- Lower half of a folding strut that locks a ski knee. Straight, it carries thrust; released, it folds by 95°.
- Datum: lower pin axis; heights toward the upper link.
- Below: a rocker's tongue, 16 mm wide, swings on a 10 mm pin (9.98 mm) that is 40 mm long and fast in this link. With the locked knee fully bent, the tongue reaches 20 mm up inside the link, and above the eye the rocker's cheeks come to 4.8 mm ahead of the datum.
- Above: the upper link, 32 mm wide and 10 mm thick, centred 1 mm behind the datum. Its 11 mm wide knuckle, 6 mm in radius, turns on a 6 mm pin (5.988 mm), 77 mm up and 5 mm ahead. The pin is fast in this link. Beside the knuckle there is room for a radius of 6.4 mm.
- A sliding latch, 32.4 mm wide inside, with its back wall 6.2 mm behind the datum, comes down to 58 mm. It hooks a 4 mm dowel at 61 mm, 1 mm behind.
- Load: 13.5 kN along the line through the datum.
- Snow, −20 °C. 250 a year.

The link is a short column that must lock solid yet fold, so I mill it from 7075-T6.

Its top is a rule joint: two knuckles take the upper link's knuckle in an 11.5 mm gap, and behind them the links butt on flat faces. With the hinge 5 mm ahead of the thrust, the load presses these faces shut. They lie 9.7 mm behind the hinge and take 13.5 × 5 / 9.7 = 7 kN on 83 mm², or 84 MPa; the hinge pin takes the rest.

The bar is 10 × 32 mm, which fits inside the latch. At the bottom it widens to 40 mm, so each side holds the pin over 11.25 mm of full bore, at 60 MPa. A 16.5 mm slot runs 31 mm up from the pin, for the tongue. It leaves 155 mm² of bar, at 87 MPa plus 52 MPa of bending, as the thrust runs 1 mm off its middle. All three pins are pressed into undersize bores.

CAD program (CadQuery, mm):

```python
"""Lower link. The origin is at the hinge pin's height, in the middle of the bar; x points to the rear. The brief's datum, the lower pin, is at x = -1, z = -77."""

import math
import cadquery as cq

LINK_PIN = (35, 15)  # from the knee axis
ROCKER_Z = -161
ROCKER_REAR = (LINK_PIN[0], 12)
BAR_BACK = 1  # the links' bars lie behind the line of their two pins
TOGGLE = (-6, -87)  # the toggle's hinge, from the top of the bars: 5 ahead of the line of thrust, so load keeps it shut
LEAD_IN, BREAK = 0.5, 0.3
PIN = 10
PIN_SEAT = {6: 5.97, 10: 9.95}  # the eyes that such pins are pressed into
SMALL_PRESS = 0.02  # undersize reamers for dowels in aluminium
POCKET_R = 3.2
TONGUE_GAP = 16.5
LINK_THICK = 10
LINK_WIDTH = 32
LINK_EYE_WIDTH = 40
LOWER_EYE_R = 9.5
HINGE_PIN = 6
HINGE_R = 6
HINGE_GAP = 11.5
KNUCKLE_ROOT = 2.6
BUTT_AT, HINGE_SLOT_END = 8.4, -9.5  # from the hinge
LOWER_LENGTH = LINK_PIN[1] + TOGGLE[1] - ROCKER_Z - ROCKER_REAR[1]
LOWER_FRONT = [(LINK_WIDTH / 2, 15), (LINK_WIDTH / 2, -53, 6), (LINK_EYE_WIDTH / 2, -59, 3), (LINK_EYE_WIDTH / 2, -95)]
LOWER_SLOT_END = -46
GUIDE_PIN = 4
CATCH_PIN = -103


def cross_bore(x, z, d, width, lead=LEAD_IN):
    """A bore along y through a piece of that width, chamfered at both ends."""
    r, end = d / 2, width / 2
    return (
        cq.Workplane("XY", origin=(x, 0, z))
        .polyline([(0, -end), (r + lead, -end), (r, lead - end), (r, end - lead), (r + lead, end), (0, end)])
        .close()
        .revolve(360, (0, 0), (0, 1))
    )


def link_side(pin_z, eye_r, butt_z):
    """A toggle link from the side: an eye, a bar up to its butt face."""
    half, eye, hinge = LINK_THICK / 2, (-BAR_BACK, pin_z), (TOGGLE[0], butt_z)
    eye_front = eye[1] + math.sqrt(eye_r**2 - (-half - eye[0]) ** 2)
    eye_rear = eye[1] + math.sqrt(eye_r**2 - (half - eye[0]) ** 2)
    hinge_low = hinge[1] - math.sqrt(HINGE_R**2 - (-half - hinge[0]) ** 2)
    return (
        cq.Workplane("XZ", origin=(0, LINK_EYE_WIDTH / 2, 0))
        .moveTo(half, butt_z)
        .lineTo(hinge[0] + HINGE_R, butt_z)
        .threePointArc((hinge[0] - HINGE_R, hinge[1]), (-half, hinge_low))
        .lineTo(-half, eye_front)
        .threePointArc((eye[0], eye[1] - eye_r), (half, eye_rear))
        .close()
        .extrude(LINK_EYE_WIDTH)
        .edges(cq.selectors.BoxSelector((-half - 1, -1, pin_z + 1), (half + 1, 1, butt_z - 1)))
        .fillet(4.3)
        .edges(cq.selectors.NearestToPointSelector((hinge[0] + HINGE_R, 0, butt_z)))
        .fillet(KNUCKLE_ROOT)
    )


front = (
    cq.Workplane("YZ", origin=(-30, 0, 0))
    .polyline([p[:2] for p in LOWER_FRONT] + [(-p[0], p[1]) for p in LOWER_FRONT[::-1]])
    .close()
    .extrude(60)
)
for y, z, r in LOWER_FRONT[1:3]:
    front = front.edges(cq.selectors.BoxSelector((-1, -y - 1, z - 0.5), (1, y + 1, z + 0.5))).fillet(r)

tongue_slot = (
    cq.Workplane("XY", origin=(0, 0, -100))
    .box(60, TONGUE_GAP, LOWER_SLOT_END + 100, centered=(True, True, False))
    .edges("|X and >Z")
    .fillet(6)
)

# room for the upper link's knuckle
hinge_slot = (
    cq.Workplane("XY", origin=(TOGGLE[0] + BUTT_AT - 20, 0, HINGE_SLOT_END))
    .box(20, HINGE_GAP, 10 - HINGE_SLOT_END, centered=(False, True, False))
    .edges("|X and <Z")
    .fillet(POCKET_R)
)

result = (
    link_side(-LOWER_LENGTH, LOWER_EYE_R, 0)
    .intersect(front)
    .cut(tongue_slot)
    .cut(hinge_slot)
    .cut(cross_bore(-BAR_BACK, -LOWER_LENGTH, PIN_SEAT[PIN], LINK_EYE_WIDTH))
    .cut(cross_bore(TOGGLE[0], 0, PIN_SEAT[HINGE_PIN], LINK_WIDTH, BREAK))
    .cut(cross_bore(0, CATCH_PIN - TOGGLE[1], GUIDE_PIN - SMALL_PRESS, LINK_WIDTH, BREAK))
)
```
